A 5:1 gear stage with very little backlash needs its small gear. Datum: the pinion's axis, with the input shaft's end face at z 0; mm.
- Shaft: 20 outside, with a 10.00 bore, 12 deep, to take the pinion from above. Its upper bearing journal lies round this bore and is ground 0.015 under size; the pinion's press fit must swell it to size.
- Wheel: 100 teeth, normal module 0.7, pressure angle 20°, helix 17.34° right hand; face from z 1 to 8; its axis is 44 away as drawn. A set screw slides the shaft, with its bearings, up to 0.5 closer to set the backlash. The wheel's flanks and roots lose 0.03 to grinding, like the pinion's.
- The bearings may lift the shaft by up to 0.5 from this position, and the teeth must still cover the wheel's whole face.
- Housing: a blind room, 20 across, ends at z 10.5.

At the wheel it delivers 12 N·m, so the teeth see 327 N around and 102 N along the axis. It runs at 1,500 rpm, both ways, in grease, for 20,000 hours. 1,200 a year.

Ratio and wheel settle the teeth: 20 of them, left hand, 14.67 mm pitch diameter. Contact stress is about 890 MPa, from 190 × 2.4 × √(327/(7 × 14.7) × 1.2), so the steel is 16MnCr5, case-hardened. The teeth are drawn as hobbed. After hardening, 0.03 mm is ground off each flank and root, true to the shank. With the wheel ground alike, the shaft is set 0.18 mm closer, from 2 × 0.03/sin 20°, and that would leave only 0.03 mm of the 0.175 mm between tips and roots. So the tips of both gears must be ground down by 0.15 mm as well, the pinion's from 16.07 to 15.77 mm across.

A hob would cut into a 20 mm shaft beside the teeth, so the pinion stays a piece of its own with a slim shank. The shank is 10.03 mm, a 0.03 mm press fit. Over 10 mm of grip it presses with about 236 MPa and holds 37 N·m at a friction of 0.1, against 2.4 needed. It also swells the shaft by 0.015 mm outside, from 0.03 × 10/20, which brings the upper journal to size. A short relief under the shoulder lets the grinding wheel run out and the shoulder sit flat.

The teeth run from z 0 to 8.5, which is 1 mm below the wheel and 0.5 mm above it. A lift of 0.5 mm still leaves the wheel's face covered.

CAD program (CadQuery, mm):

```python
"""Pinion. Origin: its axis at the shoulder under the teeth."""

import math
import cadquery as cq

OFFSET = 44  # between the wheel's axis and the pinion's, as drawn
EDGE = 0.3  # edge break
LEAD = 0.5  # lead-in of seats and spigots
RELIEF_W, RELIEF_DEPTH = 1.5, 0.3  # run-out for the grinding wheel at a shoulder
MODULE = 0.7  # normal
PINION_TEETH, WHEEL_TEETH = 20, 100
PRESSURE_ANGLE = 20
BACKLASH = 0.015  # taken off each gear
RATIO = WHEEL_TEETH / PINION_TEETH
HELIX = math.degrees(math.acos(MODULE * (PINION_TEETH + WHEEL_TEETH) / (2 * OFFSET)))  # right hand on the wheel
PINION_TIP_D = 2 * OFFSET / (RATIO + 1) + 2 * MODULE
WHEEL_W, PINION_W = 7, 8.5
SHAFT_GAP = 1  # the shaft's end runs so far under the wheel; a narrow bearing pair lifts it by up to 0.5
PINION_MESH_H = SHAFT_GAP + WHEEL_W / 2  # from the pinion's shoulder to the middle of the mesh
SHANK_D, SHANK_L, SHANK_TIGHT = 10, 12, 0.03  # both ground


def polar(r, angle):
    return r * math.cos(math.radians(angle)), r * math.sin(math.radians(angle))


def tooth_gaps(teeth, width, hand):
    """All that the hob cuts from a blank about z = 0; a tooth points along +x at mid-face."""
    helix = math.radians(HELIX)
    pitch_r = MODULE * teeth / math.cos(helix) / 2
    pressure = math.atan(math.tan(math.radians(PRESSURE_ANGLE)) / math.cos(helix))
    base_r, root_r, outer_r = pitch_r * math.cos(pressure), pitch_r - 1.25 * MODULE, pitch_r + 1.1 * MODULE
    foot_r = max(base_r, pitch_r - MODULE)

    def half_tooth(r):
        roll = math.acos(base_r / r)
        return math.degrees(math.pi / (2 * teeth) - BACKLASH / (2 * pitch_r) + math.tan(pressure) - pressure - math.tan(roll) + roll)

    radii = [foot_r + (outer_r - foot_r) * k / 4 for k in range(5)]
    length, step = width + 2 * LEAD, 360 / teeth
    twist = hand * math.degrees(length * math.tan(helix) / pitch_r)
    gaps = (
        cq.Workplane("XY", origin=(0, 0, -length / 2))
        .circle(outer_r + MODULE)
        .moveTo(*polar(foot_r, -twist / 2 - half_tooth(foot_r)))
    )
    for middle in (k * step - twist / 2 for k in range(teeth)):
        rising = [polar(r, middle - half_tooth(r)) for r in radii]
        falling = [polar(r, middle + half_tooth(r)) for r in reversed(radii)]
        gaps = (
            gaps.spline(rising[1:], includeCurrent=True)
            .lineTo(*falling[0])
            .spline(falling[1:], includeCurrent=True)
            .threePointArc(polar(root_r, middle + step / 2), polar(foot_r, middle + step - half_tooth(foot_r)))
        )
    return gaps.close().twistExtrude(length, twist)


tip_r = PINION_TIP_D / 2
shank_r = (SHANK_D + SHANK_TIGHT) / 2
relief_r = SHANK_D / 2 - RELIEF_DEPTH

pinion = (
    cq.Workplane("XZ")
    .polyline(
        [
            (0, -SHANK_L),
            (shank_r - LEAD, -SHANK_L),
            (shank_r, -SHANK_L + LEAD),
            (shank_r, -RELIEF_W),
            (relief_r, -RELIEF_W),
            (relief_r, 0),
            (tip_r, 0),
            (tip_r, PINION_W - EDGE),
            (tip_r - EDGE, PINION_W),
            (0, PINION_W),
        ]
    )
    .close()
    .revolve(360, (0, 0, 0), (0, 1, 0))
    .cut(tooth_gaps(PINION_TEETH, 2 * PINION_MESH_H, -1).translate((0, 0, PINION_MESH_H)))
)

result = pinion
```
